This cap closes the front of a 20 mm square stepper motor and is its mounting end; we need 20,000 a year. Measured from the stator stack's front face, the mounting face lies at 5.2 mm, with a 15 mm pilot 1.5 mm high and four M2 threads on a 16 mm square. Tie screws enter the same threads by 1.9 mm from the stack side. The cap must centre on the stack's 11.85 mm bore, as the rotor runs only 0.075 mm from the stator, and clear coil ends 2.5 mm high, between 6.35 mm from the axis and an octagon 17.6 mm across flats. It holds a 9 mm bearing from 0.9 to 4.9 mm, then a 0.2 mm shim and a DIN 472 9 × 0.8 retaining ring with its front face at 5.9 mm. The bearing brings 27 N sideways and 5.7 N forward.

The air gap decides this piece: bearing and stator must share one axis. A turned register of 11.84 mm, 1.1 mm long, enters the stack's bore, and a straight 9 mm bore runs through register, boss and pilot.

At 20,000 a year the rest is die-cast in A380, with 1 degree of draft outside and 2 degrees inside, and only the fitting faces are turned. An octagonal hollow 3 mm deep clears the coil ends by 0.5 mm and leaves a floor at least 2 mm thick. The boss inside it is 12.2 mm across, so 1.6 mm of wall surrounds the bearing.

The ring's groove is 9.4 mm across and 0.9 mm wide, with 0.8 mm of pilot ahead of it to take the forward push. The M2 holes run right through, so tie screws and mounting screws share them. The cap stays bare aluminium, so no fit needs masking.

The part in CadQuery (millimetres):

```python
"""Front cap."""

from math import cos, radians, sin, tan
import cadquery as cq

FRAME = 20
HOLE_SQUARE = 16
PILOT_D, PILOT_H = 15, 1.5
M2 = 2
LEAD_IN = 0.3
EDGE = 0.2
POLES = 8
POLE_PITCH = 360 / POLES
ROTOR_D, AIR_GAP = 11.7, 0.075
STATOR_BORE = ROTOR_D + 2 * AIR_GAP
BEARING_D = 9
CLIP_SUNK = 0.8
CLIP_GROOVE_D, CLIP_GROOVE_W = 9.4, 0.9  # DIN 472 groove for a 9 bore
FRONT_L = 5.2
CAP_R = 2
DRAFT_OUT, DRAFT_IN = 1, 2
RELIEF_D, RELIEF_W, RELIEF_DEEP = 16, 0.6, 0.2  # round the pilot's root
ROOM, ROOM_R, CAST_R = 8.99, 0.6, 0.5  # octagon round the coil ends, from the axis
FRONT_ROOM_DEEP = 3
BOSS_D = 12.2
REGISTER_D, REGISTER_H = STATOR_BORE - 0.01, 1.1  # centres the cap in the honed bore
CLIP_FACE = PILOT_H - CLIP_SUNK


def slope(height, draft):
    return height * tan(radians(draft))


def cap_body(length):
    """The drafted square."""
    outline = cq.Sketch().rect(FRAME, FRAME).vertices().fillet(CAP_R)
    return cq.Workplane("XY").placeSketch(outline).extrude(length, taper=DRAFT_OUT)


def coil_room(deep):
    """The ring-shaped hollow round the bearing boss."""
    corner_r = ROOM / cos(radians(POLE_PITCH / 2))
    angles = [radians((i + 0.5) * POLE_PITCH) for i in range(POLES)]
    boss = cq.Solid.makeCone(BOSS_D / 2, BOSS_D / 2 + slope(deep, DRAFT_IN), deep)
    return (
        cq.Workplane("XY")
        .polyline([(corner_r * cos(a), corner_r * sin(a)) for a in angles])
        .close()
        .extrude(deep, taper=DRAFT_IN)
        .edges("not #Z")
        .fillet(ROOM_R)
        .cut(cq.Workplane(obj=boss))
        .faces(">Z")
        .edges()
        .fillet(CAST_R)
    )


def pilot_relief():
    inner, outer, flank = (RELIEF_D - RELIEF_W) / 2, (RELIEF_D + RELIEF_W) / 2, 10
    return (
        cq.Workplane("XZ")
        .polyline([
            (inner + slope(RELIEF_DEEP, flank), FRONT_L - RELIEF_DEEP),
            (outer - slope(RELIEF_DEEP, flank), FRONT_L - RELIEF_DEEP),
            (outer, FRONT_L),
            (inner, FRONT_L),
        ])
        .close()
        .revolve(360, (0, 0, 0), (0, 1, 0))
    )


register = cq.Workplane("XY").circle(REGISTER_D / 2).extrude(-REGISTER_H)
pilot = cq.Workplane("XY", origin=(0, 0, FRONT_L)).circle(PILOT_D / 2).extrude(PILOT_H)
clip_groove = (
    cq.Workplane("XY", origin=(0, 0, FRONT_L + CLIP_FACE))
    .circle(CLIP_GROOVE_D / 2)
    .extrude(-CLIP_GROOVE_W)
)

cap = (
    cap_body(FRONT_L)
    .cut(coil_room(FRONT_ROOM_DEEP))
    .cut(pilot_relief())
    .union(register)
    .union(pilot)
    .faces(">Z")
    .workplane(origin=(0, 0, 0))
    .rarray(HOLE_SQUARE, HOLE_SQUARE, 2, 2)
    .hole(M2)
    .faces(">Z")
    .workplane(origin=(0, 0, 0))
    .hole(BEARING_D)
    .cut(clip_groove)
)
cap = cap.faces(">Z").edges().chamfer(EDGE)
cap = cap.faces("<Z").edges(cq.selectors.RadiusNthSelector(1)).chamfer(EDGE)
cap = cap.faces("<Z").edges(cq.selectors.RadiusNthSelector(0)).chamfer(LEAD_IN)

result = cap
```
